A robot's turret turns almost a full circle. At either end of its travel a finger on the turret must swing a lever on the fixed base until the lever meets a buffer. Design the lever.

1. It turns on a vertical pin of 49.8 mm diameter, between a boss face (height 0) and the pin's head at 50.2 mm.
2. The finger is 28 mm wide and sweeps a ring of 177 to 205 mm radius round the turret's axis, which is 250 mm from the pin. Its lower end is 26 mm above the boss.
3. Two buffers of 50 mm diameter stand on the side away from the turret, centred 63 mm from the pin and 25 mm up. When the lever has swung 15 degrees either way, a buffer's face lies about 14 mm from the lever's centreline.
4. Other turret parts pass 53 mm above the boss.
5. Each hit brings about 95 kN at the buffer.
6. Indoors, dusty. 200 a year.

The lever needs a nose in the finger's path, a hub, and a tail between the buffers. All three share one 50 mm height, so it is milled from 42CrMo4 bar as one flat profile.

The nose ends 74 mm from the pin, at a radius of 176 mm from the turret's axis, so it covers the finger's full depth. It overlaps the finger by 24 mm in height. The tail is 28 mm wide, which puts its flanks at the buffers' faces after 15 degrees, and 88 mm long, which backs the whole buffer.

In a hit the finger's outer edge presses on the nose about 44 mm from the pin's axis, with 95 × 63 / 44 = 136 kN. The nose is 25 mm wide there. If only the 24 mm of height beside the finger carries the load, the shear is 136,000 / (25 × 24) = 227 MPa, which calls for quenched and tempered bar. Radii of 10.5 mm ease the corners at the 72 mm hub and suit a 20 mm cutter. The 50 mm bore leaves 0.2 mm of play and an 11 mm wall.

The part in CadQuery (millimetres):

```python
"""Stop lever."""

import math
import cadquery as cq

LEAD_IN = 1  # chamfer at the mouth of every seat
CUTTER = 20  # end mill that faces the lands

LEVER_Z = (150, 200)
LEVER_NOSE = (62, 12)
LEVER_HUB_D = 72
LEVER_TAIL = (88, 14)
LEVER_BORE = 50
LEVER_HEIGHT = LEVER_Z[1] - LEVER_Z[0]

(arm, nose), (length, half) = LEVER_NOSE, LEVER_TAIL
root = nose + 2
lean = math.acos((root - nose) / arm)
c, s = math.cos(lean), math.sin(lean)

arm_body = (
    cq.Workplane("XY")
    .moveTo(-root * c, -root * s)
    .lineTo(-arm - nose * c, -nose * s)
    .threePointArc((-arm - nose, 0), (-arm - nose * c, nose * s))
    .lineTo(-root * c, root * s)
    .close()
    .extrude(LEVER_HEIGHT)
)

tail_body = (
    cq.Workplane("XY")
    .box(length, 2 * half, LEVER_HEIGHT, centered=(False, True, False))
    .edges("|Z and >X")
    .fillet(3)
)

lever = (
    cq.Workplane("XY")
    .circle(LEVER_HUB_D / 2)
    .extrude(LEVER_HEIGHT)
    .union(arm_body)
    .union(tail_body)
)

# corners where the arm and the tail leave the hub
lever = (
    lever.edges("|Z")
    .filter(
        lambda e: abs(math.hypot(e.Center().x, e.Center().y) - LEVER_HUB_D / 2) < 0.01
        and 1 < abs(e.Center().y) < half + 1
    )
    .fillet(CUTTER / 2 + 0.5)
)

# bore with its lead-in
lever = (
    lever.faces(">Z")
    .workplane(origin=(0, 0, LEVER_HEIGHT))
    .hole(LEVER_BORE)
    .faces(">Z")
    .edges("%CIRCLE")
    .filter(lambda e: abs(e.radius() - LEVER_BORE / 2) < 0.01)
    .chamfer(LEAD_IN)
)

result = lever
```
